A mower's deck slides 50 mm up and down on its frame, and the yard wants to see the cutting height, 90 to 140 mm, on the machine itself in steps of 10 mm. The scale moves with the deck on a flat, upright steel sheet whose top edge is 606 mm above the ground at the highest cut and whose outer edge is vertical over the top 31 mm; it is read against the top of a frame part that always stands 580 mm above the ground, to the outer side of that edge and 50 to 55 mm behind the sheet's face. It carries no load but gets hosed and scraped, and 300 a year are needed.

At the highest cut the reading level meets the scale at 580 mm; at the lowest, the point that was at 630 mm has sunk to it. So six marks run from 580 to 630 mm, 10 mm apart, and the plate has to stand 28 mm above the sheet that carries it. This holds only for an eye level with the frame part's top, which lies up to 55 mm further back. From 2 m away, with the eye 1.6 m above the ground, the scale shows 55 x 1020 / 2000 = 28 mm too little. So it is read crouching, with the engine stopped: from 1 m away, an eye within 90 mm of that level is less than half a step out. The handbook must say so.

It is a flat strip of 5052-H32 aluminium, 18 by 58 mm and 1.5 mm thick, which is stiff enough for the free upper half. It is laser-cut and painted yellow. The marks are engraved 0.3 mm deep, because print would go under the pressure washer.

The marks are 1 mm wide. At 0.2 mm, a coat of 0.06 to 0.1 mm on each flank would all but close them, yellow on yellow. Six equal marks alone wouldn't tell 90 from 140, so the figures 90, 110 and 130, 4 mm high, stand beside the marks at 630, 610 and 590 mm. There they clear the 7 mm rivet heads by at least 1.5 mm; at 600 and 580 mm the heads are in the way. Marks and figures are engraved after painting, 0.3 mm into the metal, and filled with black enamel, which also covers the bared aluminium.

The marks lie 1 mm from the strip's outer edge, on the side where the frame part is. Two 4 mm rivets, 15 mm apart, sit in the lower half, where there is steel behind, and keep the strip from turning.

The model, in CadQuery:

```python
"""Height scale."""

from math import cos, radians, sin
import cadquery as cq

LIFT = 50
WAIST, WALL_R, WALL_ANGLE = 500, 740, 21                     # the sides are hollow arcs with straight ends
RIVET_HOLE = 4.2                                                # for rivets of 4, with room for the coat


def polar(radius, angle):
    return radius * cos(radians(angle)), radius * sin(radians(angle))


WALL_CENTRE = -WAIST - WALL_R
WALL_END = cq.Plane(
    origin=cq.Vector(0, WALL_CENTRE, 0) + cq.Vector(*polar(WALL_R, 90 - WALL_ANGLE), 0),
    xDir=(*polar(1, -WALL_ANGLE), 0),
    normal=(*polar(1, -90 - WALL_ANGLE), 0),
)

SCALE_TICK, SCALE_LEVELS = (66, 70), range(580, 580 + LIFT + 1, 10)
SCALE_RIVETS = [(60, z) for z in (583, 598)]
SCALE_FIGURES = {630: "90", 610: "110", 590: "130"}          # cutting heights, beside the marks where the rivet heads leave room
FIGURES = {                                                  # about their middle, 2.4 wide and 4 high, for a cutter of 0.6
    "0": cq.Workplane().slot2D(4, 2.4, 90).slot2D(2.8, 1.2, 90).extrude(-0.3),
    "1": cq.Workplane().slot2D(4, 0.6, 90).extrude(-0.3),
    "3": (
        cq.Workplane()
        .moveTo(-0.9, -2)
        .lineTo(0.3, -2).tangentArcPoint((0.9, 0.9))
        .lineTo(1.2, 1.1).tangentArcPoint((-0.9, 0.9))
        .lineTo(-0.9, 2).tangentArcPoint((0, -0.6))
        .lineTo(0.3, 1.4).tangentArcPoint((0.3, -0.3))
        .lineTo(0.6, 0.3)
        .lineTo(-0.3, 0.3).tangentArcPoint((0, -0.6))
        .lineTo(0.6, -0.3)
        .lineTo(0.6, -1.1).tangentArcPoint((-0.3, -0.3))
        .lineTo(-0.9, -1.4).tangentArcPoint((0, -0.6))
        .close()
        .extrude(-0.3)
    ),
    "9": (
        cq.Workplane()
        .moveTo(-0.9, -2)
        .lineTo(0.3, -2).tangentArcPoint((0.9, 0.9))
        .lineTo(1.2, 1.1).tangentArcPoint((-0.9, 0.9))
        .lineTo(-0.3, 2).tangentArcPoint((-0.9, -0.9))
        .lineTo(-1.2, 0.5).tangentArcPoint((0.9, -0.9))
        .lineTo(0.6, -0.4)
        .lineTo(0.6, -1.1).tangentArcPoint((-0.3, -0.3))
        .lineTo(-0.9, -1.4).tangentArcPoint((0, -0.6))
        .close()
        .extrude(-0.3)
        .cut(cq.Workplane().moveTo(0, 0.8).rect(1.2, 1.2).extrude(-0.3).edges("|Z").fillet(0.3))
    ),
}

part = (
    cq.Workplane(WALL_END)
    .moveTo(62, 605)
    .rect(18, 58)
    .extrude(1.5)
    .pushPoints(SCALE_RIVETS)
    .circle(RIVET_HOLE / 2)
    .cutThruAll()
)

front = cq.Workplane(WALL_END).workplane(offset=1.5)
part = part.cut(
    front.pushPoints([(sum(SCALE_TICK) / 2, z) for z in SCALE_LEVELS])
    .slot2D(SCALE_TICK[1] - SCALE_TICK[0], 1)
    .extrude(-0.3)
)

# Marks and figures are engraved after painting and filled with black enamel
for z, height in SCALE_FIGURES.items():
    for k, digit in enumerate(height[::-1]):
        place = front.plane.location * cq.Location((SCALE_TICK[0] - 2.2 - 3.2 * k, z, 0))
        part = part.cut(cq.Workplane(obj=FIGURES[digit].val().moved(place)))

result = part
```
